Round the tail of a round pool robot, from one wheel well to the other, a part must cover the joint between upper shell and base and carry the two latches that hold the base up. From the robot's axis and the floor, the shell ends at a height of 98 mm with an outside radius of 169.3 mm and an inside one of about 167 mm, and has bosses for 2.9 mm screws ending there at a radius of 154 mm, at 122, 142, 158, 202, 218 and 238 degrees from the nose; the base's rim lies at 79.2 mm, with a radius of 168.3 mm. The wheel wells are centred 8 mm behind the axis, 116 mm wide and 108 mm high, with upper corners of 48 mm radius. Each latch has a knuckle 12.4 mm wide on a level 4 mm pin, 20 mm long, at 150 and 210 degrees, radius 174 mm and height 93 mm, and pulls down with up to 43 N; it lives in sun and pool water, at 30,000 a year.

ASA stands the sun, and one moulding can be both trim and latch bracket. The wall is 3 to 3.8 mm thick and 18.5 mm high, which leaves 0.3 mm of play over the base. A flange turns inward under the shell, and a lip rises 2 mm inside the shell's edge.

The latches pull 20 mm outside the screw circle, so their load needs a path inward. Each pin sits in two ears about 3.5 mm thick, 12.8 mm apart at the pin, which run into the band's wall. On each side of a latch a lug takes a screw, and two 1.2 mm gussets tie each of these lugs to the wall.

The band is moulded with its parting at the upper edge. The pin holes lie across the draw, in two directions. Instead of slides, they are drilled in a jig at 3.95 mm, which is tight on the 4 mm pins.

The model, in FreeCAD:

```python
"""Rear band."""

import math
import FreeCAD as App
import Part
from FreeCAD import Vector

WALL, RIB_T = 2.5, 1.2
DRAFT = 0.6  # degrees, on ribs, bosses and tubes
LEAN = math.tan(math.radians(DRAFT))
PLAY = 0.3
CLEAR_D = 3.2
SEAM_Z, BAND_Z = 79.5, 98  # lower and upper edge of the band
BAND = [(167.6, 55), (168.9, SEAM_Z), (169.7, BAND_Z)]
BAND_INNER_R, BAND_FLANGE_R, BAND_SCREW_R = 166, 161, 154
LATCH_ANGLES = (150, 210)  # degrees from the nose
LATCH_LUGS = tuple(a + beside for a in LATCH_ANGLES for beside in (-8, 8))
REAR_LUGS = (122, *LATCH_LUGS, 238)
LATCH_R = 174
LATCH_Z = 93
KNUCKLE_R = 4
KNUCKLE_W = 12.4
EAR_HOLE_D = 3.95
AXLE_Y = 8
ARCH_W, ARCH_TOP, ARCH_R = 116, 108, 48
ROLLER_PIN_L = 20

ORIGIN, X_AXIS, Z_AXIS = Vector(0, 0, 0), Vector(1, 0, 0), Vector(0, 0, 1)


def turned(curve, *corners):
    """A body of revolution from its half section (radius, height): a spline, closed by straight lines through the corners."""
    spline = Part.BSplineCurve()
    spline.interpolate([Vector(0, -r, z) for r, z in curve])
    lines = Part.makePolygon([Vector(0, -r, z) for r, z in (curve[-1], *corners, curve[0])])
    section = Part.Face(Part.Wire([spline.toShape()] + lines.Edges))
    return section.revolve(ORIGIN, Z_AXIS, 360)


def block(size, tip, root, at=(0, 0)):
    """A drafted block or rib, of that size at its tip."""
    grow = abs(root - tip) * LEAN
    sections = []
    for z, g in ((tip, 0), (root, grow)):
        x, y = size[0] / 2 + g, size[1] / 2 + g
        corners = [Vector(at[0] + i * x, at[1] + j * y, z) for i, j in ((-1, -1), (1, -1), (1, 1), (-1, 1))]
        sections.append(Part.makePolygon(corners + corners[:1]))
    return Part.makeLoft(sections, True, True)


def around(r, degrees):
    """A place at that angle from the nose."""
    return r * math.sin(math.radians(degrees)), -r * math.cos(math.radians(degrees))


def arch():
    """The room of the wheel on the +x side."""
    side = math.radians(89.3)
    middle = (math.pi - side) / 2  # direction of the middle of the corner's arc
    height = ARCH_TOP + 20
    sections = []
    for x, g in ((115, -0.5), (200, 0.5)):
        top, r = ARCH_TOP + g, ARCH_R + g
        foot = ARCH_W / 2 + g + 1
        cy = foot - height / math.tan(side) - r / math.tan(middle)
        cz = top - r
        # half of the outline, from the foot to the top
        half = [(foot, top - height),
                (cy + r * math.sin(side), cz + r * math.cos(side)),
                (cy + r * math.cos(middle), cz + r * math.sin(middle)),
                (cy, top)]
        a, b, c, d = [Vector(x, AXLE_Y + y, z) for y, z in half]
        e, f, h, i = [Vector(x, AXLE_Y - y, z) for y, z in reversed(half)]
        sections.append(Part.Wire([
            Part.LineSegment(i, a).toShape(),
            Part.LineSegment(a, b).toShape(),
            Part.Arc(b, c, d).toShape(),
            Part.LineSegment(d, e).toShape(),
            Part.Arc(e, f, h).toShape(),
            Part.LineSegment(h, i).toShape(),
        ]))
    return Part.makeLoft(sections, True, True)


def arches():
    return [arch(), arch().mirror(ORIGIN, X_AXIS)]


def latch_place(degrees):
    """A latch's pin: x runs along it, and y points outward."""
    return App.Placement(Vector(*around(LATCH_R, degrees), LATCH_Z), App.Rotation(Z_AXIS, degrees + 180))


def band_ring():
    """The band all round: its wall, a flange under the shell, and a lip that stands about 1 mm clear inside the shell's edge; the screws centre the band."""
    flange_z = BAND_Z - WALL
    return turned(BAND, (165.9, BAND_Z), (165.3, BAND_Z + 2), (164.1, BAND_Z + 2), (164, BAND_Z),
                  (BAND_FLANGE_R, BAND_Z), (BAND_FLANGE_R, flange_z + 0.4), (BAND_INNER_R - 0.25, flange_z + 0.1), (BAND_INNER_R + 0.25, BAND[0][1]))


def band_lugs(angles):
    z, r = BAND_Z - WALL, 4.5
    near, far = -BAND_SCREW_R, -BAND_SCREW_R - 5
    slot = Part.Wire([
        Part.LineSegment(Vector(r, far, z), Vector(r, near, z)).toShape(),
        Part.Arc(Vector(r, near, z), Vector(0, near + r, z), Vector(-r, near, z)).toShape(),
        Part.LineSegment(Vector(-r, near, z), Vector(-r, far, z)).toShape(),
        Part.Arc(Vector(-r, far, z), Vector(0, far - r, z), Vector(r, far, z)).toShape(),
    ])
    lug = Part.Face(slot).extrude(Vector(0, 0, WALL))
    lug = lug.cut(Part.makeCylinder(CLEAR_D / 2, WALL + 2, Vector(0, near, z - 1)))
    return [lug.rotated(ORIGIN, Z_AXIS, a) for a in angles]


def latch_ears():
    """Two lugs on the band take a latch's pin; about that pin."""
    top, wall = BAND_Z - LATCH_Z, BAND_INNER_R + 1.5 - LATCH_R
    x = -ROLLER_PIN_L
    lines = Part.makePolygon([Vector(x, y, z) for y, z in (
        (0, -KNUCKLE_R), (-2, -KNUCKLE_R - 0.2), (wall, -9), (wall, top), (KNUCKLE_R + 0.1, top), (KNUCKLE_R, 0))])
    slant = KNUCKLE_R * math.sqrt(0.5)
    knuckle = Part.Arc(Vector(x, KNUCKLE_R, 0), Vector(x, slant, -slant), Vector(x, 0, -KNUCKLE_R)).toShape()
    ears = Part.Face(Part.Wire(lines.Edges + [knuckle])).extrude(Vector(2 * ROLLER_PIN_L, 0, 0))
    ears = ears.common(block((ROLLER_PIN_L - 0.4, 30), -9, top))
    return ears.cut(block((KNUCKLE_W + PLAY, 30), top + 1, -10))


def lug_gusset(degrees, x):
    """Under a lug, beside its screw: it leads a latch's pull into the shell."""
    points = [Vector(x - 2, y, z) for y, z in (
        (-BAND_SCREW_R, BAND_Z - 1), (-BAND_SCREW_R - 0.1, BAND_Z - WALL - 1), (-BAND_INNER_R - 1, SEAM_Z + 4), (-BAND_INNER_R - 1, BAND_Z - 1))]
    gusset = Part.Face(Part.makePolygon(points + points[:1])).extrude(Vector(4, 0, 0))
    gusset = gusset.common(block((RIB_T, 40), SEAM_Z, BAND_Z, (x, -BAND_SCREW_R)))
    return gusset.rotated(ORIGIN, Z_AXIS, degrees)


def make_rear_band():
    """From one wheel well round the tail to the other."""
    band = band_ring().common(Part.makeBox(400, 200, 40, Vector(-200, AXLE_Y, SEAM_Z)))
    for room in arches():
        band = band.cut(room)
    parts = band_lugs(REAR_LUGS)
    parts += [lug_gusset(a, x) for a in LATCH_LUGS for x in (-3.7, 3.7)]
    for a in LATCH_ANGLES:
        parts += latch_ears().transformed(latch_place(a).toMatrix()).Solids
    band = band.multiFuse(parts).removeSplitter()
    for a in LATCH_ANGLES:
        hole = Part.makeCylinder(EAR_HOLE_D / 2, 2 * ROLLER_PIN_L, Vector(-ROLLER_PIN_L, 0, 0), X_AXIS)
        band = band.cut(hole.transformed(latch_place(a).toMatrix()))
    return band


result = make_rear_band()
Part.show(result)
```
